A stiff coil spring sets the pressure at which our pump's control valve opens. We need the piece that passes the spring's force to the end of the valve's spool and keeps the two in line.

The datum is the spool's end at rest, with distances toward the spring:
- Spool: 5.97 mm across, with a flat end of 5 mm inside its chamfer. It moves up to 2 mm toward the spring.
- Spring: 4 mm wire, 20 mm outside, 12 mm inside, ends ground flat. Its near end sits at 3 mm.
- Spring room: a 21 mm bore whose floor lies at −2 mm. A 4 mm vent hole in that floor, 7.5 mm off the axis, must stay open.

The force is about 800 N at 280 bar and 1 kN at 350 bar. It rises and falls as the valve regulates, but there is no rotation to speak of. The room is full of mineral oil at up to 80 °C. Quantity: 3,000 a year, one for each pump.

It is a disc with a locating feature on each side, all round one axis, so it is turned from bar. Free-cutting steel is enough: the spool's 5 mm end presses with 1 kN on 19 mm², about 51 MPa.

The disc is 20 mm across, which supports the full width of the spring's wire and leaves 0.5 mm all round in the room. An 11.4 mm pin, 5 mm long with a tapered end, centres the spring with 0.3 mm of play all round.

On the other side, a 6.2 mm recess takes the spool's end, so that the spring can't wander off the spool's axis. It is only 1 mm deep. The spool stands 2 mm out of the floor at rest, so the disc stays 1 mm clear of it and oil can still reach the vent.

The disc is 4 mm thick at its rim, with 3 mm between the spool's end and the spring.

The model, in build123d:

```python
"""Spring seat."""

from build123d import *

CUT = Mode.SUBTRACT
BASE = (Align.CENTER, Align.CENTER, Align.MIN)
SPOOL_D = 6
SEAT_T = 3
VALVE_SPRING = (4, 20, 5.5, 44.6)


def seat_outline():
    r, pin = VALVE_SPRING[1] / 2, VALVE_SPRING[1] / 2 - VALVE_SPRING[0] - 0.3
    return [(r, -1), (r, SEAT_T), (pin, SEAT_T), (pin, SEAT_T + 4), (pin - 1, SEAT_T + 5)]


def trace(outline):
    for a, b in zip(outline, outline[1:]):
        RadiusArc(a[:2], b[:2], b[2]) if len(b) > 2 else Line(a[:2], b[:2])


def turned(outline, mode=Mode.ADD):
    """Revolves all that lies between the outline and the Z axis."""
    with BuildSketch(Plane.XZ, mode=Mode.PRIVATE) as section:
        with BuildLine():
            trace([(0, outline[0][1]), *outline, (0, outline[-1][1]), (0, outline[0][1])])
        make_face()
    revolve(section.sketch, Axis.Z, mode=mode)


def round_bar(d, z0, z1, mode=Mode.ADD):
    with Locations((0, 0, z0)):
        Cylinder(d / 2, z1 - z0, align=BASE, mode=mode)


with BuildPart() as seat:
    turned(seat_outline())
    round_bar(SPOOL_D + 0.2, -1, 0, CUT)

result = seat.part
```
